- Joins one folding arm to a drone's hub and stops its swing at both ends. 960 a year.
- Datum: middle of the hinge pin; x outward, z up.
- Hub plates: faces at z = −7.5 and +42.5. M3 screws come through both at x = −14 and −28.5, y = ±13.5. The plates are 38 wide here and end at x = −9.
- Arm knuckle: 24 wide over its bushes; from 9 above the pin the arm widens to 34. Flat back 6 behind the pin; the arm flies 3° above level.
- Folded 93° down, the arm must stop on its toe: 22 wide, sloping face from (2.7, −6.5) to (6.7, −8.8) measured with the arm level.
- Pin: 5.97 shank. On the +y side a 9.94 collar, flat 3.6 from the axis and corners rounded 1.7, must slide but not turn; it presses the knuckle toward −y with 650 N. The pin is drawn by 10 mm disc springs under an M5 nut, which seat at y = −18.
- Three motor leads and their 11 × 10 plug pass at z = 26.
- Loads: 33 N upward, 450 out; folded, 2,250 N at the toe.
- Outdoors.

The fork takes 14.9 N m of thrust in flight and a concentrated 2,250 N when folded, so it is milled from 7075 and anodised.

- A C-shaped body fills the 50 mm between the plates. Its 6 mm flanges take the inner screws; the outer ones enter blind threads 8 mm deep.
- The front face leans 3 degrees and meets the arm's back from 15 to 42.5 mm above the pin. At the top edge thrust presses with about 350 N.
- Below that the face is set back, so contact stays high, where the lever is long.
- A ramp cut under the body, 23 mm wide, matches the toe after 93 degrees.
- One ear has a keyed 10 mm hole in which the collar slides. The clamping force closes through the other, 6 mm ear alone, so the pair is not squeezed together.
- The 20 × 24 mm window passes the plug with room for a rubber liner. Its 5.2 mm corners suit a 10 mm cutter.

CAD program (CadQuery, mm):

```python
"""Root fork. The origin is the middle of the hinge pin."""

from math import cos, radians, tan
import cadquery as cq

SIDES = (1, -1)
PITCH = {3: 0.5, 4: 0.7}
DRILL_POINT = 118
HUB_T, HUB_Z, HUB_GAP = 2, 391.5, 50
HUB_FLOOR = HUB_Z + HUB_T
HUB_CEILING = HUB_FLOOR + HUB_GAP
HINGE_Z = 401
DIHEDRAL = 3
PIN_D = 6
COLLAR_HOLE = (10, 3.7, 1.6)
FORK_W, FORK_BACK, FORK_WALL, FORK_FLANGE, FORK_CORNER = 36, -33, -19, 6, 5.2
FORK_LOW, FORK_HIGH = HUB_FLOOR - HINGE_Z, HUB_CEILING - HINGE_Z
EAR_FACES, FORK_WINDOW, FORK_WINDOW_Z = (12.5, -12), (20, 24, 5.2), 23
FORK_OUTER, FORK_INNER, FORK_SCREW_Y, FORK_THREAD = -14, -28.5, 13.5, 8
SOCKET_BACK = -6
SOCKET_FRONT = 7
HEEL = 6.8
TOE = 8.8
TOE_SLOPE = 30
TOE_LAND = 0.3
RAMP_W = 23


def across(width):
    """A workplane on the fork's side, from which an extrusion of this width is centred."""
    return cq.Workplane("XZ", origin=(0, width / 2, 0))


def lathed(points):
    """A solid of revolution about z through points (radius, z)."""
    return cq.Workplane("XZ").polyline(points).close().revolve(360, (0, 0), (0, 1))


def point_height(d):
    return d / 2 / tan(radians(DRILL_POINT / 2))


def tap_drill_depth(d, depth):
    return depth + 3 * PITCH[d]


def tapped(d, depth):
    """The room of a blind thread that goes down from z = 0."""
    core, end = d - PITCH[d], tap_drill_depth(d, depth)
    return lathed([(0, 0), (d / 2, 0), (d / 2, -depth), (core / 2, -depth), (core / 2, -end), (0, -end - point_height(core))])


def stop_face(z):
    """Where the fork's leaning face lies, on which the arm's back bears."""
    return SOCKET_BACK / cos(radians(DIHEDRAL)) - z * tan(radians(DIHEDRAL))


RELIEF_TOP = (HEEL + stop_face(0)) / tan(radians(DIHEDRAL))


def toe_face(drop):
    """How far along the arm the toe's sloping face lies, at this drop below the pin."""
    return SOCKET_FRONT - TOE_LAND - (TOE - drop) / tan(radians(TOE_SLOPE))


RAMP = [(-drop, -toe_face(drop)) for drop in (HEEL, TOE + 1)]  # the toe's face on a folded arm, run out through the fork's underside


def collar_hole(d, flat, corner):
    """The room of the flatted collar, from the middle out through the +y ear."""
    beyond_flat = cq.Workplane("XZ").center(-flat - d / 2, 0).rect(d, d).extrude(-FORK_W)
    return (
        cq.Workplane("XZ").circle(d / 2).extrude(-FORK_W)
        .cut(beyond_flat)
        .faces("<X").edges("|Y").fillet(corner)
    )


ear = -FORK_LOW
side = [(FORK_BACK, FORK_LOW), (0, FORK_LOW), (0, ear), (-HEEL, ear), (-HEEL, RELIEF_TOP),
        (stop_face(FORK_HIGH), FORK_HIGH), (FORK_BACK, FORK_HIGH), (FORK_BACK, FORK_HIGH - FORK_FLANGE),
        (FORK_WALL, FORK_HIGH - FORK_FLANGE), (FORK_WALL, FORK_LOW + FORK_FLANGE),
        (FORK_BACK, FORK_LOW + FORK_FLANGE)]
ear_gap = (
    cq.Workplane("XY")
    .box(2 * ear, EAR_FACES[0] - EAR_FACES[1], 2 * RELIEF_TOP, centered=(False, True, True))
    .translate((-HEEL, sum(EAR_FACES) / 2, 0))
)
fork = (
    across(FORK_W).polyline(side).close().extrude(FORK_W)
    .edges("|Y").filter(lambda e: abs(e.Center().x - FORK_WALL) < 0.01).fillet(FORK_CORNER)
    .union(across(FORK_W).circle(ear).extrude(FORK_W))
    .cut(ear_gap)
    .cut(across(RAMP_W).polyline([*RAMP, (-HEEL, RAMP[1][1])]).close().extrude(RAMP_W))
    .cut(across(FORK_W).circle(PIN_D / 2).extrude(FORK_W))
    .cut(collar_hole(*COLLAR_HOLE))
)
mouths = [e for face in fork.faces("<Y or >Y").vals() for mouth in face.innerWires() for e in mouth.Edges()]
fork = fork.newObject(mouths).chamfer(0.3)

window_w, window_h, window_r = FORK_WINDOW
fork = fork.cut(
    cq.Workplane("YZ", origin=(0, 0, FORK_WINDOW_Z))
    .rect(window_w, window_h).extrude(FORK_BACK)
    .edges("|X").fillet(window_r)
)

thread = tapped(3, FORK_THREAD)
for s in SIDES:
    fork = fork.cut(thread.translate((FORK_OUTER, s * FORK_SCREW_Y, FORK_HIGH)))
    fork = fork.cut(thread.rotate((0, 0, 0), (1, 0, 0), 180).translate((FORK_OUTER, s * FORK_SCREW_Y, FORK_LOW)))

fork = fork.cut(
    cq.Workplane("XY", origin=(0, 0, FORK_LOW))
    .pushPoints([(FORK_INNER, s * FORK_SCREW_Y) for s in SIDES])
    .circle(1.5).extrude(FORK_HIGH - FORK_LOW)
)

result = fork
```
